The small pulley of a belt reducer has nothing to stop its belt from wandering off sideways. One of these goes on each end.
- The pulley is aluminium, 27.5 mm over its teeth. Each end has a seat 20.03 mm in diameter and 1.5 mm long.
- It must stay on without screws or glue, and nothing may stand proud of the pulley's end.
- The belt's back runs at 30.9 mm diameter. Its side thrust is up to 15 N.
- To change the belt, the motor drops 7 mm, and the belt must then slip over the piece.
- Dry air with card dust.
- 1,000 a year.

A plain ring is enough for 15 N of side thrust, so it is turned from 6061-T6 bar, and matches the pulley's metal.

Its outside is 32 mm: 0.55 mm higher than the belt's back all round, so the belt's whole edge has a wall to run against. Going much higher would only make the belt harder to slip over with the motor dropped.

The bore is 20 mm, a 0.03 mm press on the seat, which centres the ring before it is fixed. The ring is 1.5 mm thick, the same as the seat is long, and ends level with it. The edge of the seat is then swaged outward into a 0.5 mm chamfer at the bore's outer edge. That locks the ring without standing above the face.

The model, in build123d:

```python
"""Motor pulley rim."""

from build123d import *

LEAD_IN = 0.5
RIM_T = 1.5
PINION_RIM = (32, 20)
UP = (Align.CENTER, Align.CENTER, Align.MIN)
DOWN = (Align.CENTER, Align.CENTER, Align.MAX)


def lead_in(diameter, size=LEAD_IN):
    """The chamfer at the mouth of a bore, down from each current location."""
    Cone(diameter / 2 - size, diameter / 2 + size, 2 * size, align=DOWN, mode=Mode.SUBTRACT)


def ring(outside, inside, width):
    with BuildPart() as part:
        Cylinder(outside / 2, width, align=UP)
        Hole(inside / 2)
    return part.part


def rim(outside, seat):
    with BuildPart() as part:
        add(ring(outside, seat, RIM_T))
        with Locations((0, 0, RIM_T)):
            lead_in(seat)
    return part.part


result = rim(*PINION_RIM)
```
